- Locks a drive carrier in its bay, presses in the drive's plug (50 N), and serves as the handle to draw it out (50 N).
- Datum: x = 0 and z = 0 mid-carrier; y = 0 at the drive's front end, rearward positive.
- Turns 90° outward on a 2 mm pin along z at x −48.3, y −10.5. A torsion spring, 3.3 across and 7.9 long, surrounds the pin at mid-height.
- Bay wall: x −53.6 to −54.6, with two windows at z ±6.75, 4.9 high, y −10.8 to −4.8. Nothing may pass the wall's far side.
- Lies in a recess of the carrier's face: z ±9.35, floor y −5, open on the right from x 17.3 into the button's opening. Left of x −45.1 the floor is cut through at |z| 4.6 to 9.2 for the open claws, which have room to y −3.5. A web supports it at x 7–8.6, y −10.2. Posts at x −45.1, |z| 5 to 10, stop it when open.
- Button ledge: from x 17.7 rightward, rear side y −12.2; yields 3 mm to the right.
- Air opening behind: x −34 to 5, 15 high.
- 100,000 a year.

The lever must be stiff, carry its claws in one piece and feel good in the hand, so it is moulded in PBT-GF30 V0.

It is an open channel 18 high: a 2 mm front skin with 2 mm side flanges, deepest near the pin. A 38 × 12 window lets air through. Beside it about 20 mm² remains, and a 50 N pull gives 2.5 MPa.

Two claws, 3.5 high and 2.9 deep, reach 6.3 from the pin and end flush with the wall's far side. Shut, they stand 0.6 behind the windows' front edges, so the plug is not forced. Each takes 25 N; even at the tip, 2 mm out, that bends it with 6 × 25 × 2 / (3.5 × 2.9²) = 10 MPa. Open, their rear faces lie on the posts.

The tongue at the far end goes 1.9 behind the button's ledge, less than the button's travel. Its sloped rear edge pushes the ledge aside on closing. The lever is hollowed between the knuckles for the spring.

The part in OpenSCAD (millimetres):

```openscad
// Carrier lever.

$fn = 96;

DRAFT = 0.6;
PIVOT = [-48.3, -10.5];
LEVER_H = 18;
LEVER_FRONT = -14.3;
LEVER_TIP = 17.3;
LEVER_SPLIT = -10.2;
LEVER_BACK = 3.2;
CLAW_Z = [5, 8.5];
CLAW_REACH = 6.3;
PIN_D = 2;
HEEL_R = 2;
eps = 0.01;

px = PIVOT[0];
py = PIVOT[1];
heel = px - 4.3;
inside = LEVER_FRONT + 2;
rear = py + LEVER_BACK;
point = px - CLAW_REACH;

// How far the drafted sides have moved in at y.
function inset(y) = (LEVER_SPLIT - y) * tan(DRAFT);

// A box between limits.
module block(x, y, z) {
    translate([x[0], y[0], z[0]])
        cube([x[1] - x[0], y[1] - y[0], z[1] - z[0]]);
}

module prism(z, points, amount) {
    translate([0, 0, z])
        linear_extrude(amount)
            polygon(points);
}

// A rounded window, to a depth on both sides of the lever's front.
module window(x, w, h, r, depth) {
    translate([x, LEVER_FRONT, 0])
        rotate([90, 0, 0])
            linear_extrude(2 * depth, center = true)
                offset(r)
                    square([w - 2 * r, h - 2 * r], center = true);
}

// The drafted front plate, with its heel rounded.
module plate() {
    heel_y = LEVER_FRONT + HEEL_R;
    y0 = LEVER_FRONT - 1;
    y1 = LEVER_SPLIT + 1;
    z0 = LEVER_H / 2 - inset(y0);
    z1 = LEVER_H / 2 - inset(y1);

    intersection() {
        linear_extrude(LEVER_H + 2, center = true)
            hull() {
                polygon([
                    [heel, LEVER_SPLIT],
                    [LEVER_TIP, LEVER_SPLIT],
                    [LEVER_TIP - inset(LEVER_FRONT), LEVER_FRONT]
                ]);
                translate([heel + inset(heel_y) + HEEL_R / cos(DRAFT), heel_y])
                    circle(HEEL_R);
            }
        translate([heel - 1, 0, 0])
            rotate([90, 0, 90])
                linear_extrude(LEVER_TIP - heel + 2)
                    polygon([[y0, -z0], [y1, -z1], [y1, z1], [y0, z0]]);
    }
}

module lever() {
    difference() {
        union() {
            difference() {
                plate();
                block([px + 3, LEVER_TIP - 3], [inside, LEVER_SPLIT + eps], [-7, 7]);
            }

            for (side = [0, 1]) mirror([0, 0, side]) {  // knuckle, flange and claw
                block([heel, px + 3], [LEVER_SPLIT - eps, rear], [CLAW_Z[0], LEVER_H / 2]);
                prism(
                    7,
                    [
                        [px, LEVER_SPLIT - eps],
                        [5, LEVER_SPLIT - eps],
                        [5, LEVER_SPLIT],
                        [-25, rear],
                        [px, rear]
                    ],
                    LEVER_H / 2 - 7
                );
                prism(
                    CLAW_Z[0],
                    [
                        [point, LEVER_SPLIT],
                        [heel + eps, LEVER_SPLIT],
                        [heel + eps, rear],
                        [point + 0.8, rear],
                        [point, py + 0.9]
                    ],
                    CLAW_Z[1] - CLAW_Z[0]
                );
            }
        }
        block([px - 2.9, px + 3 + eps], [inside, LEVER_SPLIT + eps], [-CLAW_Z[0], CLAW_Z[0]]);
    }
}

module tongue() {
    prism(
        -6,
        [
            [LEVER_TIP - 3, inside + 0.2],
            [LEVER_TIP + 2.3, inside + 0.2],
            [LEVER_TIP + 2.3, LEVER_SPLIT],
            [LEVER_TIP + 0.3, LEVER_SPLIT + 2],
            [LEVER_TIP - 3, LEVER_SPLIT + 2]
        ],
        12
    );
}

module pin_hole() {
    translate([px, py, 0])
        cylinder(h = 2 * LEVER_H, d = PIN_D + 0.2, center = true);
}

difference() {
    union() {
        lever();
        tongue();
    }
    window(-18.5, 38.4, 12.2, 2.5, 3);
    window(-45.6, 9, 12, 1.2, 0.3);
    pin_hole();
}
```
